A small signal connector on a motor has five round pins, with its plastic moulded round them. Heights are from the floor of the connector's mouth.

- Plug: takes a 1 mm round pin standing 2.5 above the floor, and must find it easily.
- Floor: 2 thick; it must hold the pin when the plug is pushed on or pulled off.
- Pitch: 2.2 between pins, in two rows.
- Wire: 28 AWG, soldered on below, about 6.5 down, by hand on the bench.
- Electrical: 5 V, 0.2 A at most, and data signals that must not suffer from tarnish.
- Quantity: 150,000 a year, five to a motor.

Turning each pin from bar would waste metal and time at 150,000 a year. Headed from 1 mm brass wire, the pin gets its cup, collar and point in a few blows. Gold plating keeps the contact clean at these small signals.

The collar, 1.5 across and 0.5 thick, lies in the middle of the 2 mm floor. It has 0.75 mm of plastic above and below, so it holds both ways. At 2.2 pitch there is still 0.7 mm between neighbouring collars.

Above the floor the pin stands 2.5 mm and narrows to half its width over the last 0.5 mm, to lead into the plug. The tail goes 6.5 mm down and ends in a cup, 0.5 across and 1.4 deep. The stripped strand stands in it while it is soldered, and the cup's wall is 0.25 mm.

The part in OpenSCAD (millimetres):

```openscad
// Encoder pin.

$fn = 96;

port_floor = 2;
pin_d = 1;
collar_d = 1.5;
collar_t = 0.5;
cup_d = 0.5;
cup_l = 1.4;
pin_tail = 6.5;
pin_tip = 2.5;

// (radius, z) of an encoder pin: tail with a solder cup, collar in the middle
// of the socket's floor, pointed tip above z = 0.
module pin_outline() {
    r = pin_d / 2;
    under = (-port_floor - collar_t) / 2;
    over = (collar_t - port_floor) / 2;
    polygon([
        [0, cup_l - pin_tail],
        [cup_d / 2, cup_l - pin_tail],
        [cup_d / 2, -pin_tail],
        [r, -pin_tail],
        [r, under],
        [collar_d / 2, under],
        [collar_d / 2, over],
        [r, over],
        [r, pin_tip - r],
        [r / 2, pin_tip],
        [0, pin_tip]
    ]);
}

rotate_extrude() pin_outline();
```
